In a prosthetic knee, two outer links hang on the ends of one axle, whose middle is held in a 10 mm bore through an aluminium lever 42 mm wide. Each link turns on a needle bearing without an inner ring, for a 10 mm shaft, from 21.8 to 31.8 mm off the middle, and is kept on by a cap with an M6 × 1 stud 8 mm long; the links' outer faces lie 34 mm off the middle. The links press down with 7.2 kN together and up to 5.1 kN on one side, and 1,500 axles a year go in from the left.

The loaded end is a short cantilever. From the lever's face at 21 mm to the bearing's middle at 26.8 mm, 5.1 kN makes 29.6 N m. With a 5 mm bore that gives 29.6 N m / 92 mm³ = 320 MPa. The needles also need a hard track, so the steel is 16MnCr5, case-hardened over a tough core.

The 5 mm bore runs right through. It saves weight and is the tapping size for M6, cut 10 mm deep at each end, so the 8 mm studs do not bottom. The axle is 64.4 mm long. Its ends pass the bearings by 0.4 mm and stay 1.8 mm inside the links' faces, so the caps can sit low.

A land along the middle 42 mm is ground 0.03 mm over size and holds in the lever. The ends stay at 10 mm and slide through its bore without damage. The axle is turned and tapped from each end, then hardened and ground between centres.

CAD program (FreeCAD, mm):

```python
"""Nose axle."""

import FreeCAD as App
import Part
from FreeCAD import Vector

MAIN_D = 10
PRESS = 0.03  # the land is ground this much over size; the raceways (h5) pass the lever's bore freely
LEAD_IN = 0.3
HALF = 21  # half the width of the lever
AXLE_CHAMFER = 0.5
CENTRE_D = 6.5
LAND_RAMP = 0.5
AXLE_CAP_THREAD = 6
AXLE_CAP_PITCH = 1
NOSE_AXLE_HALF = 32.2


def turned(points):
    """A solid of revolution about z, from (diameter, z) points."""
    corners = [Vector(d / 2, 0, z) for d, z in points]
    profile = Part.Face(Part.makePolygon(corners + corners[:1]))
    return profile.revolve(Vector(0, 0, 0), Vector(0, 0, 1), 360)


def axle_profile(d, half, bore, seat_half):
    """(diameter, z) of a hollow axle with a cone in each end, and a land that is tight in its seat."""
    end = [(bore, half - (CENTRE_D - bore) / 2), (CENTRE_D, half), (d - 2 * AXLE_CHAMFER, half), (d, half - AXLE_CHAMFER), (d, seat_half + LAND_RAMP - LEAD_IN), (d + PRESS, seat_half - LEAD_IN)]
    return end + [(x, -z) for x, z in end[::-1]]


NOSE_AXLE = (MAIN_D, NOSE_AXLE_HALF, AXLE_CAP_THREAD - AXLE_CAP_PITCH, HALF)
NOSE_TAP_DEPTH = 10

axle = turned(axle_profile(*NOSE_AXLE))
for z in (NOSE_AXLE_HALF - NOSE_TAP_DEPTH, -NOSE_AXLE_HALF):
    axle = axle.cut(Part.makeCylinder(AXLE_CAP_THREAD / 2, NOSE_TAP_DEPTH, Vector(0, 0, z)))

result = axle
Part.show(result)
```
